Please design the cover that closes a robot vacuum's battery bay from below. Datum: robot centre, on the floor; front is −y.

- The recess in the base spans x ±67.9, y −80.9 to −54.5, roof at z 11.8; the underside is at z 10. Two round lobes of 4.9 mm radius at (±46.5, −82) lead to screw bosses that start at z 13.2, in sockets 7.8 mm wide, for 2.2 mm screws.
- Behind the rear edge, at x ±58, the base has slots 10.6 mm wide, open from z 11.6 to 14.6 and back to y −51.
- The pack, 134 x 19.2 mm, 200 g, centred on y −68.9, must rest at z 14.4. Contact springs press it down with 3 N.
- The air inlet, x ±35.6, starts at y −63, under the cover's rear part. The bay's rear wall, inner face y −58.55, ends at z 13.2 there. Air must not enter the bay.
- A caster well of 24.5 mm radius is centred on (0, −104.7).
- Round each side brush, at (±88, −85.5), the underside is dished. It starts to rise 33 mm from the brush's centre, and reaches about z 15.3 at the cover's front corners. The recess's roof stays 1.8 mm above it.
- The inlet's rubber scraper has two wings that reach forward past the cover's rear edge to y −57.2, between 39.5 and 42.7 mm from the middle on each side. The cover must leave them free.

The owner opens it with a small screwdriver. 60,000 a year.

The load is small: 2 N of pack and 3 N of springs. A 1.8 mm ABS plate carries it, moulded and parted at half its thickness. It leaves 0.2 mm all round in the recess.

Two tongues, 10 mm wide, reach 2.5 mm past the rear edge into the slots, so two screws at the front are enough and the cover swings in. The screw bosses rise to z 13.2 and meet the base. Their heads sink 1.8 mm, which leaves 1.4 mm of plastic beyond the plate's inner face.

Four cross ribs, 1.4 mm thick, lift the pack from the plate to z 14.4.

At the inlet the plate is cut away from y −63, and a ramp rises there to z 14.4. It stands 1.2 mm up inside the bay's wall with a gap of 0.3 mm, so it leads the air upward and shields the battery. The front edge is trimmed round the caster well. A small skid rib reaches down to z 8.8.

CAD program (CadQuery, mm):

```python
"""Battery cover."""

import cadquery as cq

FINE = 0.6  # draft of the ribs
SMALL, LARGE = 2.2, 2.9  # thread-forming screws
CLEAR = {SMALL: 2.4, LARGE: 3.2}
UNDER = 10  # ground clearance
COVER_T = 1.8
COVER_X, COVER_Y, COVER_SCREW = 67.7, (-80.7, -54.7), (46.5, -82)
PACK = (134, 19.2, 38)  # four 18650 cells, two by two, with their tabs, insulators and sleeve
PACK_Y = -68.9
PACK_Z = 14.4
BAY = (PACK[0] + 1.6, PACK[1] + 1.5)
TONGUE_X, TONGUE_W, TONGUE_L, TONGUE_Z = 58, 10, 2.5, (11.7, 13.3)  # hold the cover's rear edge
INLET_X, INLET_Y = 35.6, (-63, -42.4)
SCRAPER_Z = 13.2
LIP_PATH = [(INLET_X, INLET_Y[1]), (36.2, -49), (41, -57.2)]
CASTER_Y = -104.7
WELL_R = 24.5
BRUSH_AT = (88, -85.5)
DISH_Z = 16
SIDES = (1, -1)  # right and left
CASTER = (0, CASTER_Y)


def brick(x0, x1, y0, y1, z0, z1):
    return cq.Workplane("XY").box(x1 - x0, y1 - y0, z1 - z0, centered=False).translate((x0, y0, z0))


def profile(points, x0, x1):
    """A profile in (y, z) extruded from x0 to x1."""
    return cq.Workplane("YZ", origin=(x0, 0, 0)).polyline(points).close().extrude(x1 - x0)


def underside(lift):
    """All that lies above the plain underside, raised by lift: a flat, dished round each brush."""
    corners = [(0, 5), (40, 5), (40, UNDER - 0.7), (27, UNDER + 0.6), (20.5, DISH_Z), (0, DISH_Z)]
    section = (
        cq.Sketch()
        .polygon([*corners, corners[0]])
        .vertices(cq.selectors.NearestToPointSelector((27, UNDER + 0.6, 0)))
        .fillet(10)
        .reset()
        .vertices(cq.selectors.NearestToPointSelector((20.5, DISH_Z, 0)))
        .fillet(5)
        .reset()
    )
    dish = (
        cq.Workplane("XZ")
        .placeSketch(section)
        .revolve(360, (0, 0, 0), (0, 1, 0))
        .translate((*BRUSH_AT, 0))
    )
    form = brick(-150, 150, -150, 150, UNDER, 90).cut(dish).cut(dish.mirror("YZ"))
    return form.translate((0, 0, lift))


front, back = INLET_Y[0], PACK_Y + BAY[1] / 2 - 0.3
screws = [(side * COVER_SCREW[0], COVER_SCREW[1]) for side in SIDES]

cover = (
    brick(-COVER_X, COVER_X, *COVER_Y, 8, 20)
    .edges("|Z")
    .fillet(1.5)
    .union(cq.Workplane("XY", origin=(0, 0, 8)).pushPoints(screws).circle(4.7).extrude(12))
    .cut(underside(COVER_T))
)
bosses = cq.Workplane("XY", origin=(0, 0, 9)).pushPoints(screws).circle(7.4 / 2).extrude(SCRAPER_Z - 9)
# ribs under the pack
ribs = (
    cq.Workplane("XY", origin=(0, 0, 9))
    .pushPoints([(x, PACK_Y) for x in (-54, -42, 42, 54)])
    .rect(1.4, PACK[1] - 1)
    .extrude(PACK_Z - 9, taper=FINE)
)
cover = cover.union(bosses).union(ribs).intersect(underside(0))

# ramp into the inlet
ramp = profile(
    [(front - 2.2, UNDER + 1), (back, UNDER + 1), (back, PACK_Z), (back - 2.2, PACK_Z)],
    -INLET_X - 2,
    INLET_X + 2,
)
under_ramp = profile(
    [(front - 1, 5), (front - 1, UNDER), (back, PACK_Z - 1.2), (back, 20), (-40, 20), (-40, 5)],
    -40,
    40,
)
inlet_notch = brick(-INLET_X, INLET_X, INLET_Y[0], -40, 5, 20).edges("|Z").fillet(7)
wing_notch = brick(38.2, 44.6, LIP_PATH[-1][1] - 0.3, COVER_Y[1] + 1, 5, SCRAPER_Z)
caster_well = cq.Workplane("XY", origin=(*CASTER, 5)).circle(WELL_R + 0.05).extrude(15)
cover = (
    cover.union(ramp)
    .cut(inlet_notch.intersect(under_ramp))
    .cut(wing_notch)
    .cut(wing_notch.mirror("YZ"))
    .cut(caster_well)
)

# skid rib
skid = profile(
    [(-79.3, UNDER + 0.5), (-77.5, UNDER - 1.2), (-73.6, UNDER - 1.2), (-71.8, UNDER + 0.5)],
    -1.6,
    1.6,
)
edge, (low, high) = COVER_Y[1], TONGUE_Z
tongue = profile(
    [
        (edge - 2.5, UNDER + 1),
        (edge, UNDER + 1),
        (edge, low),
        (edge + TONGUE_L, low),
        (edge + TONGUE_L, high - 0.7),
        (edge + TONGUE_L - 0.8, high),
        (edge - 1.3, high),
        (edge - 2.5, low),
    ],
    TONGUE_X - TONGUE_W / 2,
    TONGUE_X + TONGUE_W / 2,
)
cover = cover.union(skid).union(tongue).union(tongue.mirror("YZ"))

# screw holes, counterbored from below
below = cq.Plane(origin=(0, COVER_SCREW[1], UNDER), xDir=(1, 0, 0), normal=(0, 0, -1))
result = (
    cover.copyWorkplane(cq.Workplane(below))
    .pushPoints([(side * COVER_SCREW[0], 0) for side in SIDES])
    .cboreHole(CLEAR[SMALL], 4.8, 1.8)
)
```
